- Sliding jaw that presses a phone forward against two fixed pads in the crown of a desk holder.
- Datum: pads' face y = 0, rearward positive; deck under the crown z = 0.
- Phones: 7.5 to 12 mm thick, standing at z 3.2, pushed in from above with one hand. The jaw must also open by thumb.
- Crown floor: ABS, underside at z 1.6, top at z 3.8 where the jaw runs. Its window is 15.8 mm wide, from y 6.5 to y 27.2; the ends stop the jaw.
- Ribs under the floor leave 20.8 mm between them.
- Spring: 5.5 mm across, axis at z 3.0, its rear end fixed at y 27.2. It pushes with 8 N at the front stop and 14 N at the rear one, and should stay hidden.
- A thumb may hold the jaw at its rear stop with 40 N.
- No grease near the phone. Yearly need: 50,000.

Without grease, the jaw needs a material that slides dry on ABS, so it is moulded in acetal.

The phone pushes well above the spring's axis and tries to tip the jaw. A foot 22 mm long, 19.4 mm wide and 1.4 mm thick runs in the 1.6 mm space under the floor and stops this. From the phone at most 14 N acts 10.7 mm above the spring, 150 N mm, which the foot takes with about 7 N at its ends. A thumb tips the jaw harder: 40 N at the tab's tip, z 11.2, acts about 8.4 mm above the spring and the rear stop, 340 N mm, or about 15 N at the foot's ends. The 8 mm of foot ahead of the face then bend at 15 × 8 / (19.4 × 1.4² / 6) = 19 MPa, which acetal bears easily.

The face rises to z 13.7. Above it a 40° ramp, 5.2 mm deep, turns the downward push of a phone into opening travel. With the jaw at its front stop, the ramp's straight part ends 6.5 + 5.2 - 0.2 = 11.5 mm from the pads. A 12 mm phone with its edge rounded to 1.8 mm touches 1.8 × (1 - cos 40°) = 0.4 mm inside its back, at 11.6 mm, where the peak has hardly begun to round off, so it too goes in by a push. A square-edged one over 11.5 mm needs the thumb tab at the back, and so misses the brief. For it the ramp must become 5.8 mm deep: its straight part then ends 6.5 + 5.8 - 0.2 = 12.1 mm from the pads, and the peak stands 0.6 / tan 40° = 0.7 mm higher.

The part in the window is 14 mm long, so the gap runs from 6.5 to 13.2 mm. At the rear stop its two 1.8 mm side walls meet the floor's edge over 2.2 mm of height: 40 N gives 5 MPa at most. Above the floor a tail reaches on to 20.4 mm and covers the spring when the jaw is shut.

The part in CadQuery (millimetres):

```python
"""Rear jaw, with the deck at z = 64.8. Its own face lies at y = 0 and bears on the phone's back. A thumb draws it back by the tab, or the phone does by the ramp."""

import math
import cadquery as cq

RIB = 1.2
RIB_DRAFT = 0.6
GAP = 0.1  # between mouldings that meet
PLAY = 0.2  # across what goes into a moulding
LEAD_IN = 0.3
ROOT_ROUND = 0.5  # along the hood's outer side edges
DECK_Z = 64.8
SLOT_Z = 68.0
CROSS_SLOT_Z = 68.6
JAW_SHUT, JAW_OPEN = 6.5, 13.2  # gap to the pads at the front and rear stops
JAW_W, JAW_L, JAW_WALL, JAW_DRAFT = 15.4, 14.0, 1.8, 0.5
JAW_FACE_Z, JAW_RAMP, JAW_RAMP_ANGLE, JAW_PEAK_L, JAW_BACK_L = 78.5, 5.2, 40, 7.8, 9.8
JAW_ROOF_Z, JAW_TAB_Z, JAW_TAB_L, JAW_EDGE = 72.8, 76.0, 2.6, 0.8
JAW_FOOT_W, JAW_FOOT_T, JAW_TOE_L = 19.4, 1.4, 8.0  # runs between the deck and the crown's floor
SPRING_D = 5.5
SPRING_PLAY = 0.5
PHONE_EDGE = 1.8


def tan(degrees):
    return math.tan(math.radians(degrees))


def rib(a, b, t, z_root, z_tip, draft=RIB_DRAFT):
    """A straight rib from a to b, t thick at its root."""
    (ax, ay), (bx, by) = a, b
    return (
        cq.Workplane("XY", origin=((ax + bx) / 2, (ay + by) / 2, z_root))
        .transformed(rotate=(0, 0, math.degrees(math.atan2(by - ay, bx - ax))))
        .rect(math.dist(a, b), t)
        .extrude(z_tip - z_root, taper=draft)
    )


def jaw_hood(inset):
    """The rear jaw's back rest, ramp, and tail with its thumb tab; or the room inside them."""
    low, slant = DECK_Z - inset, tan(JAW_DRAFT)
    knee = JAW_FACE_Z - inset * tan(JAW_RAMP_ANGLE / 2)
    top, roof = JAW_FACE_Z + JAW_RAMP / tan(JAW_RAMP_ANGLE) - 1.8 * inset, JAW_ROOF_Z - inset
    end = JAW_L + JAW_OPEN - JAW_SHUT - LEAD_IN - inset
    face = lambda z: (inset + (z - SLOT_Z - PHONE_EDGE) * slant, z)
    tab = [(end - JAW_TAB_L - 1, roof), (end - JAW_TAB_L + 0.5, JAW_TAB_Z), (end - 0.2, JAW_TAB_Z)]
    points = [
        face(low),
        face(knee),
        (face(knee)[0] + (top - knee) * tan(JAW_RAMP_ANGLE), top),
        (JAW_PEAK_L - inset, top),
        (JAW_BACK_L - inset, roof),
        *([(end - 0.1, roof)] if inset else tab),
        (end, low),
    ]
    profile = (
        cq.Sketch()
        .polygon(points + points[:1])
        .vertices("not <Y")
        .fillet(LEAD_IN if inset else JAW_EDGE)
    )
    return (
        cq.Workplane("YZ")
        .placeSketch(profile)
        .extrude(JAW_W, both=True)
        .intersect(rib((0, -JAW_L), (0, 2 * JAW_L), JAW_W - 2 * inset, low, top + 1, JAW_DRAFT))
    )


def spring_way():
    """The tunnel in which the jaw's spring lies, open below and behind."""
    return rib((0, JAW_WALL), (0, 2 * JAW_L), SPRING_D + SPRING_PLAY + GAP, DECK_Z - 1, JAW_ROOF_Z - JAW_WALL, JAW_DRAFT)


def under_jaw_tail():
    """The room under the tail, which clears the crown's floor and covers the spring when the jaw is shut."""
    return rib((0, JAW_L), (0, 2 * JAW_L), JAW_FOOT_W, DECK_Z - 1, CROSS_SLOT_Z + PLAY, 0)


hood = jaw_hood(0).edges("not(|X or <Z)").fillet(ROOT_ROUND)
foot = (
    cq.Workplane("XY", origin=(0, (JAW_L - JAW_TOE_L) / 2, DECK_Z))
    .box(JAW_FOOT_W, JAW_L + JAW_TOE_L, JAW_FOOT_T, centered=(True, True, False))
    .edges("|Z")
    .fillet(1)
)

# Cored from below; on each side of the spring, one rib stands on the back rest and one hangs from the roof
core = jaw_hood(JAW_WALL)
for hand in (-1, 1):
    x = hand * (SPRING_D + SPRING_PLAY + RIB) / 2
    core = core.cut(rib((x, 0), (x, 2 * JAW_WALL), RIB, JAW_FACE_Z + JAW_WALL, DECK_Z, JAW_DRAFT))
    core = core.cut(rib((x, JAW_BACK_L - 1), (x, 2 * JAW_L), RIB, JAW_ROOF_Z - JAW_WALL, DECK_Z, JAW_DRAFT))

result = hood.union(foot).cut(core).cut(spring_way()).cut(under_jaw_tail())
```
